Removable top of a rover's electronics box, and the deck for its cameras. Datum: midway between the wheels; x right, y forward.

- Closes a box 220 mm wide, y -150 to 160. The walls support it all round, with a 210 x 300 mm opening.
- Four M3 screws into posts at x ±100, y -140 and 150.
- Camera feet, each fixed from above by three M4 screws through a 3 mm ear: centre (0, -111), radius 25, at 90, 210 and 330°; centre (-62, 50), radius 34, at 98, 218 and 338°; centre (51, 100), radius 34, at 72, 192 and 312°. Angles run from x.
- Stop switch, M19 bush, at (-68, 140).
- 40 mm fan below at (-22, 132), M3 screws on a 32 mm square. The same screws hold a 42 mm square curb on the deck, with a 36 mm bore; its filter and hood keep dust and splashes out.
- Cable grommet for a 16 mm hole at (14, -44).
- Carries 65 N of instruments.
- Dusty, with splashes. 20 needed yearly.

This is a flat plate with many holes that will shift from order to order, so I laser-cut it from ABS sheet.

The thickness comes from the camera screws. They are driven from above and will be undone again, so they need metal threads. Brass M4 inserts are 5 mm long, and a 5 mm sheet takes their full length. The nine holes for them are 5.6 mm in diameter, which the usual M4 heat-set insert needs. A 5 mm hole would be 0.6 mm too small: the insert's nose would find no guide, and the displaced ABS would well up under the camera feet.

The instruments ask little of it. Taking 65 N at the middle of a 210 mm span, on a strip as wide as the span, the bending stress is about 4 MPa. The large openings lie near the front edge, away from the middle.

The fan gets a 36 mm opening inside its four screws, and the stop switch a 19.3 mm hole. The corner holes are 3.6 mm, which gives the M3 screws room to find posts that were cemented in by hand.

The part in FreeCAD (millimetres):

```python
"""Lid."""

from math import cos, radians, sin
import FreeCAD as App
import Part
from FreeCAD import Vector

SHEET = 5
BODY_W = 220
BODY_L = 310  # reaches 10 mm farther ahead of the datum than behind it
WALL_H = 95
CLEARANCE = 28
FLOOR_Z = CLEARANCE + SHEET
LID_Z = FLOOR_Z + WALL_H
DECK_Z = LID_Z + SHEET
INNER_X = BODY_W / 2 - SHEET
REAR_Y = -145  # inner faces of the end panels
FRONT_Y = REAR_Y + BODY_L - 2 * SHEET
MIDDLE_Y = (REAR_Y + FRONT_Y) / 2
POST_W = 10
POST_X = INNER_X - POST_W / 2
POST_PITCH = FRONT_Y - REAR_Y - POST_W
M4_INSERT_D = 5.6  # hole for a heat-set insert
M3_CLEAR = 3.6
SWITCH_XY = (-68, 140)
SWITCH_BUSH_D = 19
FAN_XY = (-22, 132)
FAN_PITCH = 32
FAN_HOLE_D = 36
GROMMET_X, GROMMET_Y, GROMMET_HOLE_D = 14, -44, 16  # for a network cable, whose plug passes the hole
FOOT_Y = -111
FOOT_SCREW_R = 25
DOMES = ((-62, 50, 8), (51, 100, -18))  # x, y, turn to the left
DOME_MOUNT_R = 34
SIDES = (-1, 1)


def grid(dx, dy, x=0, y=0):
    """The four corners of a rectangle."""
    return [(x + i * dx / 2, y + j * dy / 2) for j in SIDES for i in SIDES]


def ring(radius, count, start=0):
    return [(radius * cos(radians(start + k * 360 / count)), radius * sin(radians(start + k * 360 / count))) for k in range(count)]


def in_plan(points):
    return [(p.x, p.y) for p in points]


def holes(radius, places):
    return [Part.makeCylinder(radius, SHEET + 2, Vector(x, y, -1)) for x, y in places]


POSTS = grid(2 * POST_X, POST_PITCH, y=MIDDLE_Y)
FAN_HOLES = grid(FAN_PITCH, FAN_PITCH, *FAN_XY)
FOOT_AT = App.Placement(Vector(0, FOOT_Y, DECK_Z), App.Rotation())
DOMES_AT = [App.Placement(Vector(x, y, DECK_Z), App.Rotation(Vector(0, 0, 1), 180 + turn)) for x, y, turn in DOMES]
FOOT_SCREWS, DOME_MOUNTS = ring(FOOT_SCREW_R, 3, 90), ring(DOME_MOUNT_R, 3, 30)
FOOT_MOUNTS = [*(FOOT_AT.multVec(Vector(*h, 0)) for h in FOOT_SCREWS), *(p.multVec(Vector(*h, 0)) for p in DOMES_AT for h in DOME_MOUNTS)]

lid = Part.makeBox(BODY_W, BODY_L, SHEET, Vector(-BODY_W / 2, MIDDLE_Y - BODY_L / 2, 0))
lid = lid.cut([
    *holes(M3_CLEAR / 2, POSTS),
    *holes(M4_INSERT_D / 2, in_plan(FOOT_MOUNTS)),
    *holes(GROMMET_HOLE_D / 2, [(GROMMET_X, GROMMET_Y)]),
    *holes(SWITCH_BUSH_D / 2 + 0.15, [SWITCH_XY]),
    *holes(FAN_HOLE_D / 2, [FAN_XY]),
    *holes(M3_CLEAR / 2, FAN_HOLES),
])

result = lid
Part.show(result)
```
